Behind a forklift's battery, nine electric units sit together on one carrier that also takes up their heat. Positions are from the truck's centreline, positive to its right, and from the floor, in mm.

- Three inverters: M6 screws at −175, 0 and 175, heights 716 and 934.
- Steering driver at 190 and converter at 55: heights 511 and 669.
- Precharge unit at −32 and contactor at −100: 531 and 649.
- Fuse box at −175 and main fuse at −245: 526 and 654.
- Steel bulkhead behind: M8 threads at ±278, heights 490 and 790.
- Steering leads pass through at 88, height 692, in a rubber bush for a 44 × 18 hole with 8 mm corners and 13 mm plate.
- The units weigh 14 kg. A full lift draws 15 kW for 8 s, of which about 5% is lost as heat.
- One per truck, 200 a year.

Heat decides the material: aluminium spreads it about three times as well as mild steel. One lift leaves 15 kW × 5% × 8 s = 6 kJ in the pump's inverter. A 590 × 475 × 12.7 mm aluminium plate weighs 9.6 kg and stores about 8.6 kJ per kelvin, so the peak warms it by less than 1 K once it has spread. The plate is left bare, because paint under the inverters would hinder the heat.

The thickness also gives the M6 screws two diameters of thread straight in the plate, so no nuts are needed behind it, where the bulkhead lies. It suits the bush as well.

The outline just covers the units' ears and the four 9 mm mounting holes. The lead opening sits in the free strip between the inverters and the lower row.

The plate is plasma cut, then drilled and tapped. All features go straight through.

The part in CadQuery (millimetres):

```python
"""Controller panel. x runs back from the front axle, y to the truck's right, z up from the floor."""

import cadquery as cq

T13 = 12.7
T51 = 50.8
CLEAR = {3: 3.4, 4: 4.5, 5: 5.5, 6: 6.6, 8: 9, 10: 11, 12: 13.5, 14: 15.5, 16: 17.5}
FRAME_END = 1352
BULKHEAD_X = FRAME_END - T51
PANEL, PANEL_Z, PANEL_SCREWS = 590, (470, 945), [(s * 278, z) for z in (490, 790) for s in (-1, 1)]
PANEL_X = BULKHEAD_X - T13
INVERTER, INVERTER_Z, UNIT_Z, PANEL_WAY = (150, 200, 72), 825, 590, (88, 692)
PANEL_UNITS = {
    "Inverter": ([(y, INVERTER_Z) for y in (-175, 0, 175)], INVERTER),
    "Steering driver": ([(190, UNIT_Z)], (110, 140, 55)),
    "Converter": ([(55, UNIT_Z)], (110, 140, 60)),
    "Precharge unit": ([(-32, UNIT_Z)], (50, 100, 45)),
    "Contactor": ([(-100, UNIT_Z)], (70, 100, 75)),
    "Fuse box": ([(-175, UNIT_Z)], (60, 110, 45)),
    "Main fuse": ([(-245, UNIT_Z)], (50, 110, 45)),
}
EAR = 9  # a unit's screws stand this far beyond its body
BUSHES = {"Panel bush": (44, 18, 8)}


def around(centre, offsets):
    return [(centre[0] + u, centre[1] + v) for u, v in offsets]


def unit_screws(centre, size):
    """The two screws in the ears of a boxed unit."""
    return around(centre, [(0, -size[1] / 2 - EAR), (0, size[1] / 2 + EAR)])


def plate(centre, wide, high, corner):
    """A round-cornered plate, as thick as the panel."""
    return (
        cq.Workplane("YZ", origin=(PANEL_X, 0, 0))
        .center(*centre)
        .rect(wide, high)
        .extrude(T13)
        .edges("|X")
        .fillet(corner)
    )


def pins(d, points):
    """Round cutters through the panel."""
    return cq.Workplane("YZ", origin=(PANEL_X, 0, 0)).pushPoints(points).circle(d / 2).extrude(T13)


panel = (
    plate((0, sum(PANEL_Z) / 2), PANEL, PANEL_Z[1] - PANEL_Z[0], 8)
    .cut(pins(CLEAR[8], PANEL_SCREWS))
    .cut(pins(6, [p for centres, size in PANEL_UNITS.values() for centre in centres for p in unit_screws(centre, size)]))
    .cut(plate(PANEL_WAY, *BUSHES["Panel bush"]))
)

result = panel
```
